A robot's forearm needs a light, stiff link between two spigots whose shoulders are 449 mm apart. Positions are from the near shoulder.

- Near spigot: 73.9 mm across, 12 mm long. Eight radial M4 threads 5.85 mm from its shoulder, evenly spaced from 22.5°; a 4 mm dowel stands out at 0°, 6 mm from it. The shoulder is 86 mm across.
- Far spigot: 72.9 mm across, 9 mm long. Eight M3 threads 4.35 mm from its shoulder; a 4 mm dowel at 0°, 4.5 mm from it. The shoulder is 82 mm across.
- Rubber bands, 12 and 9 mm wide and 1 mm thick, cover the screws flush.
- Two hose holders, 82 mm bore and 22 mm wide, sit at 57 and 378 mm.
- 165 N hangs at the far end; a brake stop bends the near end with 280 N m.
- Leads run inside. 40 a year.

Stiffness for little weight means a large, thin tube. It is turned from 6061-T6 tube, slotted, drilled and painted, and its two ends become cups over the spigots.

The plain length is 82 mm outside and 72 mm inside. Under 165 N at the far end it bends by 165 × 449³ / (3 × 69,000 × 900,000) = 0.08 mm. The brake stop gives 280,000 / 21,950 = 13 MPa.

The near end starts at 86 mm to match its shoulder and tapers to 82 mm by 44 mm. The first hose holder begins at 46 mm, so it clamps on a true cylinder.

The cups are bored to 74 and 73 mm. Countersunk holes for eight M4 and eight M3 screws lie in necks turned 1 mm deep, so the bands finish flush. At the far neck 3.5 mm of wall is left. A slot 4.1 mm wide in each rim slides over the dowel, so the wrist can't go on at a wrong angle.

The part in OpenSCAD (millimetres):

```openscad
// Forearm tube.

$fn = 180;

SPIGOT_SLIP = 0.1;
LEAD = 0.5;
CLEAR = [[3, 3.4], [4, 4.5]];
SUNK_HEAD = 2.24;
SUNK_BELOW = 0.25;  // countersunk heads lie this far under the surface
KEY_PIN = 4;
FOREARM = 558;

// Coupling: d, neck, seat, band, length, screw, count
ROOT_PORT = [86, 84, 74, 12, 12, 4, 8];
WRIST_PORT = [82, 80, 73, 9, 9, 3, 8];
function d(c) = c[0];
function neck(c) = c[1];
function seat(c) = c[2];
function band(c) = c[3];
function length(c) = c[4];
function screw(c) = c[5];
function count(c) = c[6];

SHOULDER = 47;  // from the axis to the port's shoulder
ROOT_REACH = 62;
FORE_LENGTH = FOREARM - ROOT_REACH - SHOULDER;
FORE_BORE = 72;
FORE_TAPER = 44;

// Even angles that straddle the x axis.
function spaced(count) = [for (k = [0 : count - 1]) (k + 0.5) * 360 / count];

// A countersunk hole's cutter, from its mouth along +z.
module drill(d, depth, sink) {
    rotate_extrude()
        polygon([
            [0, -0.2], [sink / 2 + 0.2, -0.2], [d / 2, (sink - d) / 2],
            [d / 2, depth], [0, depth + 0.3 * d]
        ]);
}

// From the rim to the middle of the slot's round end, which stays clear of the dowel.
function key_slot_length(c) = band(c) / 2 + 0.3;

// The slot for the dowel in a cup's rim.
module key_slot(c) {
    hull()
        for (z = [-1, 1] * key_slot_length(c))
            translate([seat(c) / 2 - 0.5, 0, z])
                rotate([0, 90, 0])
                    cylinder(d = KEY_PIN + SPIGOT_SLIP, h = d(c) - seat(c));
}

// The coupling's screws, which point at the axis.
module cup_holes(c) {
    for (a = spaced(count(c)))
        rotate([0, 0, a])
            translate([neck(c) / 2, 0, band(c) / 2 - 0.15])
                rotate([0, -90, 0])
                    drill(lookup(screw(c), CLEAR), (neck(c) - seat(c)) / 2 + 0.5,
                          SUNK_HEAD * screw(c) + 2 * SUNK_BELOW);
}

module far_end(length) {
    translate([0, 0, length]) mirror([0, 0, 1]) children();
}

module forearm_tube_profile() {
    a = ROOT_PORT;
    b = WRIST_PORT;
    end = FORE_LENGTH;
    polygon([
        [FORE_BORE / 2, length(a) + 2],
        [seat(a) / 2, length(a) + 1],
        [seat(a) / 2, LEAD],
        [seat(a) / 2 + LEAD, 0],
        [neck(a) / 2, 0],
        [neck(a) / 2, band(a)],
        [d(a) / 2, band(a)],
        [d(a) / 2, band(a) + 3],
        [d(b) / 2, FORE_TAPER],
        [d(b) / 2, end - band(b)],
        [neck(b) / 2, end - band(b)],
        [neck(b) / 2, end],
        [seat(b) / 2 + LEAD, end],
        [seat(b) / 2, end - LEAD],
        [seat(b) / 2, end - length(b) - 1],
        [FORE_BORE / 2, end - length(b) - 2]
    ]);
}

difference() {
    rotate_extrude() forearm_tube_profile();
    key_slot(ROOT_PORT);
    far_end(FORE_LENGTH) key_slot(WRIST_PORT);
    cup_holes(ROOT_PORT);
    far_end(FORE_LENGTH) cup_holes(WRIST_PORT);
}
```
